Please design the lid that closes a drone's motor housing from below and cools the speed controller lying on it.

Datum is the lid's upper face, under the motor's axis, x outward. The housing's rim runs from x = -45 to a convex end at x = 31, and is 40 mm wide; the curve starts at x = 28. M2.5 screws go up into it at x = -41 and 24.5, y = ±16.5. The controller is held by three M3 screws at (-35.6, 0) and (22.5, ±6.5), with heads 5.7 mm across below the lid. It lies on a soft pad 36 mm wide, narrowing to 22 mm beyond x = -34 and 17.5, and gives off about 12 W.

The propeller blows air past at roughly 7 m/s. Spray and rinsing water get into the housing and must find a way out. 1,800 a year, six to each drone.

Fins of constant section suit an extruded profile, so the lid is sawn from 6063-T6 in 40 mm lengths. Only the convex end and the holes are milled. Anodising protects it from the spray.

The plate is 1.5 mm thick. Below it stand eleven fins, 3 mm high, 1.2 mm thick and 3 mm apart centre to centre. They run across the arm. With the plate's underside they offer about 57 cm² to the air. At an assumed 60 W/m²K, 12 W warms them by some 35 K, which is to be tested in hover.

The fins end 15.6 mm either side of the motor's axis. The nearest screw heads begin 19.6 mm out, so they sit on flat metal and a key reaches them.

Two 2 mm holes, one near each end, drain the housing. They lie beside the narrow ends of the controller, clear of its pad.

CAD program (FreeCAD, mm):

```python
"""Finned plate."""

import FreeCAD as App
import Part
from FreeCAD import Vector

M25_CLEAR = 2.9
M3_CLEAR = 3.4
BOX_IN = -45
BOX_CORNER = 28
BOX_OUT = 31
BOX_W = 40
BOX_EDGE = 2
BOX_HOLES = [(x, y) for x in (-41, 24.5) for y in (-16.5, 16.5)]
SINK_T, FIN_H, FIN_T, FIN_PITCH, FIN_COUNT = 1.5, 3, 1.2, 3, 11
DRAIN_D, DRAINS = 2, [(19.4, 12.6), (-35.8, -12.3)]  # beside the thermal pad
ESC_HOLES = [(-35.6, 0), (22.5, -6.5), (22.5, 6.5)]


def hole(point, d, depth):
    """A flat-bottomed hole below point."""
    x, y = point
    return Part.makeCylinder(d / 2, depth, Vector(x, y, -depth))


def box_plan():
    """The outline of housing and lid from above, with its convex outer end."""
    half = BOX_W / 2
    sides = Part.makePolygon([
        Vector(BOX_CORNER, half, 0),
        Vector(BOX_IN, half, 0),
        Vector(BOX_IN, -half, 0),
        Vector(BOX_CORNER, -half, 0),
    ])
    end = Part.Arc(Vector(BOX_CORNER, -half, 0), Vector(BOX_OUT, 0, 0), Vector(BOX_CORNER, half, 0))
    return Part.Face(Part.Wire(sides.Edges + [end.toShape()]))


plate = box_plan().extrude(Vector(0, 0, -SINK_T))
corners = [e for e in plate.Edges
           if abs(e.CenterOfMass.x - BOX_CORNER) < 0.01 and e.BoundBox.ZLength > SINK_T / 2]
plate = plate.makeFillet(BOX_EDGE, corners)

fins = []
for i in range(FIN_COUNT):
    x = (i - (FIN_COUNT - 1) / 2) * FIN_PITCH
    fins.append(Part.makeBox(FIN_T, BOX_W, FIN_H, Vector(x - FIN_T / 2, -BOX_W / 2, -SINK_T - FIN_H)))
plate = plate.multiFuse(fins).removeSplitter()

for point, d in [*((p, M25_CLEAR) for p in BOX_HOLES), *((p, M3_CLEAR) for p in ESC_HOLES), *((p, DRAIN_D) for p in DRAINS)]:
    plate = plate.cut(hole(point, d, SINK_T))

result = plate
Part.show(result)
```
